A plastic hood covers a circuit board on a drone's equipment tray. The joint between hood and tray must keep out dust and splashes.

- Datum: the middle of the hood.
- The hood's rim is 158 x 86 mm outside, with 8 mm corners and a 1.8 mm wall.
- Four feet, 9 mm across, at (±72, ±36) stand on the tray and hold the rim 2 mm above it. A screw goes into each from below.
- The seal must not lift the feet off the tray.
- The board's standoffs inside reach out to x = ±58 and y = ±34.
- The hood comes off for service, and the seal should stay on the tray.
- 60 a year.

The feet fix the gap at 2 mm, so the seal only has to be thicker than that and soft. I use 3 mm closed-cell foam, squeezed by a third; open cells would let splashes soak through. The screws pull the feet down hard on the tray, and the foam cannot be crushed further.

The frame is 164 x 92 mm outside and 148 x 78 mm inside. The thin rim therefore lands well inside a band 7 to 8 mm wide, with 3 mm to spare outside it. The feet allow less: they have 0.5 mm all round in their holes in the foam, and a foot that lands on foam is lifted off the tray. The standoffs stay clear.

Round each foot a 10 mm hole cuts into the inner edge of the band. At least 4.6 mm of foam remains outside it, so the seal runs unbroken round the corners.

The piece is glued to the tray. Four stepped pegs guide it down: they fit the tray's screw holes, and are 10 mm across above them. At 60 a year it is laser-cut from sheet, with no die to pay for.

The model, in CadQuery:

```python
"""Hood gasket."""

import cadquery as cq

HOOD = (158, 86, 62)
HOOD_CORNER = 8
HOOD_BOSS = 11
HOOD_SCREWS = [(72, 36), (-72, 36), (-72, -36), (72, -36)]
GASKET_FREE = 3
GASKET_W = 8

w, d, _ = HOOD

result = (
    cq.Workplane("XY")
    .box(w + 6, d + 6, GASKET_FREE, centered=(True, True, False))
    .edges("|Z")
    .fillet(HOOD_CORNER + 3)
    .faces(">Z")
    .workplane(origin=(0, 0, GASKET_FREE))
    .rect(w + 6 - 2 * GASKET_W, d + 6 - 2 * GASKET_W + 2)
    .cutThruAll()
    .faces(">Z")
    .workplane(origin=(0, 0, GASKET_FREE))
    .pushPoints(HOOD_SCREWS)
    .hole(HOOD_BOSS - 1)
)
```
